A steel battery box under a ship's deck vehicle is still open at the front. Close it, and give the ventilation fan and two power leads their places.

Origin is the middle of the box's inner floor, at the front; x runs to the right as seen from outside, and y up. The folded sides are 636 mm apart inside, with a 6 mm radius where they meet the floor, and end 430 mm up. The lid's rim, 6 mm thick, is welded on top of them and of this wall, and juts out 30 mm in front of it. The fan's axis is at (-200, 110). Its nose is 99 mm across, and its gasketed 150 mm square flange takes four M5 screws, 132 x 120 mm apart, fitted from outside only. The leads leave through M25 cable glands at (-55.5, 369) and (55.5, 410). The batteries are held by stops and don't press on this wall. Hydrogen inside, hosed salt water outside. Ten a year.

The wall carries no battery load; it has to be tight and hold a fan. I make it a flat plate of 4 mm S235, laser-cut to 636 x 430 mm and welded in between the sides. Its lower corners are rounded to 6 mm, so they follow the floor's bends and leave no gap to fill with weld.

A 100 mm hole takes the fan's nose. Round it are four M5 threads, since no one can hold a nut behind the plate once the batteries are in. At 4 mm they have five turns, enough for a light fan and its gasket.

The glands pass through 25.5 mm holes. The upper one leaves 7 mm of plate to the top edge, which is tight, but its lock nut still lies wholly on the plate. Outside, the corners of the gland's 30 mm hexagon pass 2.7 mm under the rim, where a fillet weld would keep it off its seal. So the rim is welded to this plate from the inside, and the seam is ground flush for the lock nut. That leaves a crevice outside, under the rim, where salt water would stand and paint doesn't reach. So after welding it is closed with a 2 mm bead of paintable sealant, which stays clear of the gland, and the box is painted against salt.

The part in build123d (millimetres):

```python
"""Tray front."""

from build123d import *

CELL = (311, 183, 340)
CELL_POLE = 105
POLE_H = 18
CELL_PLAY = 4
FUSE = (20, 20, 22)
TRAY_T = 4
TRAY_STOP = (600, 50, 6)
CELL_PITCH = [side + CELL_PLAY + TRAY_STOP[2] for side in CELL[:2]]  # each block has a pocket of its own, and 10 of air to the next
TRAY = (2 * (CELL_PITCH[0] + TRAY_T) - TRAY_STOP[2], 860, 434)
LINK_RISE, INNER_POLE = 52, CELL_PITCH[0] / 2 - CELL_POLE
TRAY_GLANDS = [(-INNER_POLE, CELL[2] + POLE_H + FUSE[2] / 2), (INNER_POLE, CELL[2] + POLE_H + LINK_RISE)]  # plus and minus, above the floor
FAN_AT = (-200, 110)
AIR_HOLE = 100
HOOD_SCREWS = [(x, y) for x in (-66, 66) for y in (-60, 60)]


def holes(points, d, depth=None, face=Plane.XY):
    with Locations(face), Locations(*points):
        Hole(d / 2, depth)


TRAY_INSIDE = (TRAY[0] - 2 * TRAY_T, TRAY[1] - 2 * TRAY_T)
FAN_TAPS = [(FAN_AT[0] + x, FAN_AT[1] + y) for x, y in HOOD_SCREWS]


def make_tray_back():
    """It stands on the floor, between the sides."""
    with BuildPart() as part:
        with BuildSketch() as outline:
            Rectangle(TRAY_INSIDE[0], TRAY[2] - TRAY_T, align=(Align.CENTER, Align.MIN))
            fillet(outline.vertices().group_by(Axis.Y)[0], 1.5 * TRAY_T)
        extrude(amount=TRAY_T)
    return part.part


with BuildPart() as part:
    add(make_tray_back())
    holes([FAN_AT], AIR_HOLE)
    holes(FAN_TAPS, 5)
    holes(TRAY_GLANDS, 25.5)

result = part.part
```
